On each tuner of our guitar a turning post winds up the string. Heights are from the back face of the 14 mm thick head, positive toward the strings.

Its gear wheel has a 4 mm bore and reaches from -8.5 to -3.1; it must pass the full torque. The housing guides the post in a 6.0 mm bore from -3 to -0.4, and a lid closes the housing at -11.2. At the face, a bush with a 6.1 mm bore ends at 17.5.

The string, 0.25 to 1.17 mm thick, arrives at about 21. It pulls 77 N sideways, which makes up to 230 N mm on the post, and two to five turns of it must stay in place without climbing off. One turn of the post may take up no more than 21 mm of string.

Sweat reaches the upper end. 30,000 are needed each year.

Torque, side pull and a small cross hole call for steel. Free-cutting bar is turned, knurled, cross-drilled and nickel-plated.

The main diameter is 5.92 mm, which runs freely in both bearings. Below its shoulder a knurled 4.04 mm seat is pressed into the wheel, so no key or screw is needed. Torsion there is 16 x 230 / (π x 4.04³) = 18 MPa. A thinner tail ends 0.1 mm short of the lid.

The string goes through a 1.6 mm hole at 21 mm, in the middle of a waist 4.8 mm thick. The waist's sloping ends gather the turns and keep them from climbing off. With the thickest string, one turn takes up π x (4.8 + 1.17) = 18.8 mm.

The waist begins 0.5 mm above the bush, so the string pulls only 3.5 mm beyond its support: 77 x 3.5 = 270 N mm, or 13 MPa in the full diameter. The top ends at 25.5 mm with a chamfer for the fingers.

The model, in CadQuery:

```python
"""String post."""

import cadquery as cq

TIGHT = 0.04  # on the seat that is pressed in; its knurl stands about 0.3 larger and is drawn plain
HEAD_T = 14
WORM_Z = -6.5
WHEEL_BORE = 4
POST_BORE = 6
PLATED_PLAY = 0.08
WHEEL_W = 4
CASE_FLOOR = 3
CASE_H = 12
LID_T = 0.8
POST_TOP, WAIST_D, WAIST_L, STRING_HOLE, STRING_HOLE_Z = HEAD_T + 11.5, 4.8, 6, 1.6, HEAD_T + 7
WHEEL_BACK, WHEEL_FRONT = WORM_Z - WHEEL_W / 2, -CASE_FLOOR - 0.1
POST_R, SEAT_R, POST_END = (POST_BORE - PLATED_PLAY) / 2, (WHEEL_BORE + TIGHT) / 2, LID_T - CASE_H + 0.1
POST_PROFILE = [(0, POST_END), (SEAT_R - 0.5, POST_END), (SEAT_R - 0.2, POST_END + 0.3), (SEAT_R - 0.2, WHEEL_BACK), (SEAT_R, WHEEL_BACK + 0.4),
                (SEAT_R, WHEEL_FRONT), (POST_R, WHEEL_FRONT), (POST_R, STRING_HOLE_Z - WAIST_L / 2), (WAIST_D / 2, STRING_HOLE_Z - 1.2), (WAIST_D / 2, STRING_HOLE_Z + 1.2),
                (POST_R, STRING_HOLE_Z + WAIST_L / 2), (POST_R, POST_TOP - 0.4), (POST_R - 0.4, POST_TOP), (0, POST_TOP)]


def turned(profile):
    return cq.Workplane("XZ").polyline(profile).close().revolve(360, (0, 0), (0, 1))


string_hole = (
    cq.Workplane("XZ", origin=(0, 0, STRING_HOLE_Z))
    .circle(STRING_HOLE / 2)
    .extrude(POST_BORE, both=True)
)
post = turned(POST_PROFILE).cut(string_hole)

result = post
```
